If the cleaning carriage rolls into a deep hole, a 4 mm rope has to hold it. Please design the point where that rope is tied.

It stands on a 3 mm stainless 316 crossbeam. Take the beam's top face as z = 0. The rope's eye belongs at z = 59 mm, directly above the foot. On the way up the piece passes through a 25 mm hole in a plastic hood, whose skin lies between z = 42 and 45 and must not be touched. The pull is at most 200 N, upward and up to 10° aft. The rope moves in the eye each time the boat changes depth, always under chlorinated, slightly salty water. We build 30 a year.

A flat upright plate is enough. It is laser-cut from 5 mm 316, the same steel as the beam, so it can be welded there without a corrosion couple.

The plate is 22 mm wide and stands in the plane of the pull. Its diagonal is √(22² + 5²) = 22.6 mm, which passes the 25 mm hole with about 1 mm all round.

The eye is 8 mm, twice the rope's diameter. That leaves 7 mm of steel each side, and 200 / (2 × 7 × 5) is only 3 MPa. At the foot, the aft part of the pull gives 35 N × 59 mm / 403 mm³ = 5 MPa. Strength therefore doesn't set the thickness. I keep 5 mm because a thin edge would cut the rope. The top is round about the eye, and tumbling takes off the laser's sharp edges before welding.

Inside the eye that isn't enough. Tumbling rounds the rims by a few tenths of a millimetre at most, and the loaded rope would chafe through there as it moves. Both rims therefore have a 2 mm radius, cut after the laser and polished smooth; that leaves 1 mm of straight bore between them. The radii take 5% off the steel beside the eye, where the stress stays at 3 MPa.

The model, in CadQuery:

```python
"""Tether lug. Stands on the crossbeam and through the hood. Drawn lying flat, about its eye: y is the height, and the beam's top face is at y = -59."""

import cadquery as cq

SHEET = 3  # the carriage's stainless sheet
TETHER_EYE = (-835, 185)
TETHER_LUG = (22, 5, 8)
EYE_RIM = 2  # radius of the eye's rims, polished, since the loaded rope moves over them
PIPE_Z = 90
DECK_PLATE_Z = PIPE_Z + 33
BASE_Z = DECK_PLATE_Z + SHEET

(wide, thick, eye), foot = TETHER_LUG, BASE_Z - TETHER_EYE[1]
lug = (
    cq.Workplane("XY", origin=(0, 0, -thick / 2))
    .moveTo(-wide / 2, foot)
    .lineTo(wide / 2, foot)
    .lineTo(wide / 2, 0)
    .threePointArc((0, wide / 2), (-wide / 2, 0))
    .close()
    .moveTo(0, 0)
    .circle(eye / 2)
    .extrude(thick)
    .edges("%CIRCLE")
    .edges(cq.selectors.RadiusNthSelector(0))
    .fillet(EYE_RIM)
)

result = lug
```
